A research drone's instruments sit in a removable hood that forms the top and snout of the fuselage; this is its left half, joined to the right one along the middle. Measure aft from its front rim and up from the level seam with the pod below. The snout is 44 mm wide at the rim, from 16 to 74 mm up, and the body widens to 144 mm at 498 aft. The seam runs level to 501 aft, then climbs at 60° over the back. Two inner arches, at 316 and 486 aft, carry 1 kg of instruments, which the launch loads with 71 N. An M3 screw enters at 247 aft, 9 up; an aerial's 3.9 mm stud at 352 aft, 34 up. A cable grommet for a 4 mm hole sits on the back, 82 aft, 5 mm left of the middle. Knocks at -15 °C are normal. Five a year.

A big, smooth, doubly curved shell that gets knocked in the cold calls for a tough plastic, and five a year rule out an injection mould. I vacuum-form it in polycarbonate over one tool, with a wall of 1.1 mm. The arches carry the instruments, so the shell only has to keep its shape and spread 71 N through their bonds.

Splitting the hood along its middle lets each half leave the tool sideways. The section has 1.5° of draft for that, since its top and bottom would otherwise run level at the split.

The lower edge is routed 0.3 mm short of the seam line, so that the hood doesn't bind on the pod, and its corner at the climb is rounded. Three holes are drilled in a jig: 3.4 mm for the screw, and 4 mm each for aerial and grommet.

CAD program (build123d, mm):

```python
"""Left hood half.

X runs aft, Y to the right from the middle, Z up. The front rim is at X = 22 and the level seam at Z = 137.
"""

import math
from bisect import bisect
from functools import cache
from build123d import *

LEFT, RIGHT = SIDES = (-1, 1)
BOTTOM, TOP = FACES = (-1, 1)
X, Y, Z = Vector(1, 0, 0), Vector(0, 1, 0), Vector(0, 0, 1)
BOND = 0.1  # epoxy line
RIM = 0.09  # the trimmed edge of a formed shell stands back by this
SHELL = 1.1
DRAFT = math.tan(math.radians(1.5))
AXIS_Z = 151
BODY_ROWS = [
    (22, 22, 153, 181, 211, 3, 3), (170, 23, 151, 179, 210, 3, 3), (200, 24, 148, 172, 209.5, 2.6, 2.8),
    (220, 27, 139, 160, 209, 2.3, 2.5), (236, 32, 122, 148, 209, 2.1, 2.3), (256, 38, 109, 140, 208.5, 2, 2.1),
    (280, 44, 99, 137, 208, 2, 2), (350, 57, 78, 134, 207, 2, 2), (400, 63, 67, 133, 207, 2, 2),
    (460, 69, 58, 133, 208, 2, 2), (520, 72, 55, 133, 210, 2, 2), (620, 72, 55, 133, 212, 2, 2),
    (730, 72, 55, 134, 213, 2, 2), (820, 71, 55, 134, 214, 2, 2), (890, 68, 58, 136, 215, 2, 2),
    (965, 60, 69, 139, 213, 2, 2), (1000, 55, 76, 141, 208, 2, 2), (1050, 47, 86, 142, 196, 2, 2),
    (1100, 40, 96, 143, 185, 2, 2), (1170, 35, 109, 146, 182, 2, 2), (1260, 30, 118, 149, 180, 2, 2),
    (1380, 26.6, 124.4, AXIS_Z, 177.6, 2, 2), (1420, 26.6, 124.4, AXIS_Z, 177.6, 2, 2)]
HUMP_ROWS = [(620, 20, 195), (660, 30, 212), (690, 42, 226), (730, 49, 232), (820, 52, 232), (890, 53, 232),
             (930, 53, 230), (965, 49, 224), (1000, 41, 206), (1050, 28, 180)]
STATIONS = sorted({row[0] for row in BODY_ROWS + HUMP_ROWS})
SNOUT_X = STATIONS[0]
SEAM_Z, SEAM_X, SEAM_ANGLE, SEAM_R, SEAM_GAP = 137, 523, 60, 8, 0.3
HOOD_SCREWS = [(269, 146), (538, 154)]  # station, height
HOOD_GROMMET = (4, 2.4, SHELL)
INFRARED_AT = (203, 7)
INFRARED_D = 9
THERMOMETER_LEAD = (104, -5)
RADOME_HOLE = (328, 6)
HOOD_WHIP_AT = (374, 171)


def block(x, y, z, mode=Mode.ADD):
    """A box between two values on each axis."""
    with Locations((min(x), min(y), min(z))):
        Box(*(max(v) - min(v) for v in (x, y, z)), align=Align.MIN, mode=mode)


def cut(x, y, z):
    block(x, y, z, Mode.SUBTRACT)


def boss(start, way, d, length, mode=Mode.ADD):
    with Locations(Plane(start, z_dir=way)):
        Cylinder(d / 2, length, align=(Align.CENTER, Align.CENTER, Align.MIN), mode=mode)


def bore(start, way, d, length):
    boss(start, way, d, length, Mode.SUBTRACT)


def hand(side):
    """Makes the right-hand piece under construction into the left-hand one."""
    if side == LEFT:
        mirror(about=Plane.XZ, mode=Mode.REPLACE)


@cache
def curve(rows):
    """A function that runs smoothly through the rows, by their first column, and never overshoots them."""
    keys = [row[0] for row in rows]
    rates = [[(v - u) / (b[0] - a[0]) for u, v in zip(a[1:], b[1:])] for a, b in zip(rows, rows[1:])]
    slopes = [rates[0], *([2 * p * q / (p + q) if p * q > 0 else 0 for p, q in zip(a, b)] for a, b in zip(rates, rates[1:])), rates[-1]]

    def at(key):
        k = min(max(bisect(keys, key) - 1, 0), len(keys) - 2)
        h = keys[k + 1] - keys[k]
        t = (key - keys[k]) / h
        return [(1 + 2 * t) * (1 - t) ** 2 * a + t * (1 - t) ** 2 * h * p + t * t * (3 - 2 * t) * b + t * t * (t - 1) * h * q
                for a, b, p, q in zip(rows[k][1:], rows[k + 1][1:], slopes[k], slopes[k + 1])]
    return at


def steps(a, b, count):
    return [a + (b - a) * k / count for k in range(count + 1)]


def spline(points):
    return Edge.make_spline(points, parameters=list(range(len(points))))


def lofted(sides, breaks, flat_rims=True):
    """The solid between two curves that run side by side; sides(station) gives the points of both."""
    def edges(station):
        a, b = sides(station)
        rims = [Edge.make_line(a[k], b[k]) for k in (0, -1) if math.dist(a[k], b[k]) > 1e-6]
        return [spline(a), spline(b), *rims]

    faces = [Face(Wire.combine(edges(station))[0]) for station in (breaks[0], breaks[-1])]
    for a, b in zip(breaks, breaks[1:]):
        sections = [edges(station) for station in steps(a, b, 4)]
        rails = [[Wire(s[k]) for s in sections] for k in (0, 1)] if flat_rims else [[Wire.combine(s)[0] for s in sections]]
        faces += [face for rail in rails for face in Shell.make_loft(rail).faces()]
    faces = Shell(faces).faces()
    all_edges = [e for f in faces for e in f.edges()]
    open_edges = [e for e in all_edges if sum(e.is_same(other) for other in all_edges) == 1]
    rims = [Face(wire) for wire in Wire.combine(open_edges)] if open_edges else []
    return Solid(Shell([*faces, *rims])).fix()


def fullness(x, y, z):
    """1 on the fuselage's skin, less inside it."""
    half, keel, mid, back, below, above = curve(tuple(BODY_ROWS))(x)
    power, height = (above, back - mid) if z > mid else (below, mid - keel)
    rise = abs(z - mid) + DRAFT * abs(y)
    pod = (abs(y / half) ** power + (rise / height) ** power) ** (1 / power)
    if z < mid or not HUMP_ROWS[0][0] < x < HUMP_ROWS[-1][0]:
        return pod
    half, top = curve(tuple(HUMP_ROWS))(x)
    hump = ((y / half) ** 4 + (rise / (top - mid)) ** 4) ** 0.25
    return min(pod, hump) - max(0.06 - abs(pod - hump), 0) ** 2 / 0.24


def outward(x, y, z):
    return Vector(*((fullness(*(Vector(x, y, z) + way * 0.5)) - fullness(*(Vector(x, y, z) - way * 0.5))) for way in (X, Y, Z))).normalized()


@cache
def contour(x, depth, side=RIGHT):
    """Half a cross-section from keel to back, at a depth under the skin."""
    half, keel, mid, back, *_ = curve(tuple(BODY_ROWS))(x)
    points = []
    for k, turn in enumerate(steps(0, math.pi, 20)):
        y, z = half * math.sin(turn) * (k % 20 > 0), -math.cos(turn) * (mid - keel if k < 10 else back - mid)
        for _ in range(3):
            size = fullness(x, y, mid + z)
            y, z = y / size, z / size
        normal = outward(x, y, mid + z)
        shift = depth / (normal.Y ** 2 + normal.Z ** 2)
        points.append((x, side * (y - normal.Y * shift), mid + z - normal.Z * shift))
    return points


def stations(start, end):
    return STATIONS[max(bisect(STATIONS, start) - 1, 0):bisect(STATIONS, end - 1e-6) + 1]


def shell(start, end):
    return lofted(lambda s: [[(x, max(y, RIM), z) for x, y, z in contour(s, depth)] for depth in (0, SHELL)], stations(start, end))


def meet(inside, way):
    """The plane tangent to the skin where a line from a point inside comes out."""
    near, far = 0, 150
    while far - near > 1e-4:
        near, far = ((near + far) / 2, far) if fullness(*(inside + way * (near + far) / 2)) < 1 else (near, (near + far) / 2)
    point = inside + way * near
    normal = outward(*point)
    return Plane(point, x_dir=X - normal * normal.X, z_dir=normal)


def flank(at, side):
    return meet(Vector(at[0], 0, at[1]), Y * side)


def crown(at, face=TOP):
    return meet(Vector(*at, curve(tuple(BODY_ROWS))(at[0])[2]), Z * face)


def seam(gap):
    """The hood's outline seen from the side; gap moves it toward the pod."""
    slant = math.radians(SEAM_ANGLE)
    low, high = SEAM_Z - gap, 230
    corner = SEAM_X + gap * math.tan(slant / 2)
    with BuildSketch(Plane.XZ) as outline:
        Polygon((0, low), (corner, low), (corner + (high - low) / math.tan(slant), high), (0, high), align=None)
        fillet(outline.vertices().sort_by_distance((corner, low, 0))[0], SEAM_R + gap)
    return outline.sketch


def hood_holes(side):
    holes = [(flank(HOOD_SCREWS[0], side), 3.4)]
    if side == RIGHT:
        return holes + [(Plane(crown(INFRARED_AT, BOTTOM).origin, z_dir=-Z), INFRARED_D + 2 * BOND), (crown(RADOME_HOLE), 4)]
    return holes + [(crown(THERMOMETER_LEAD), HOOD_GROMMET[0]), (flank(HOOD_WHIP_AT, side), 4)]


side = LEFT

with BuildPart() as part:
    add(shell(SNOUT_X, 600))
    extrude(seam(-SEAM_GAP), 100, both=True, mode=Mode.INTERSECT)
    cut((0, SNOUT_X + RIM), (-50, 50), (100, 250))
    hand(side)
    for place, d in hood_holes(side):
        bore(place.origin + place.z_dir * 4, -place.z_dir, d, 9)

result = part.part
```
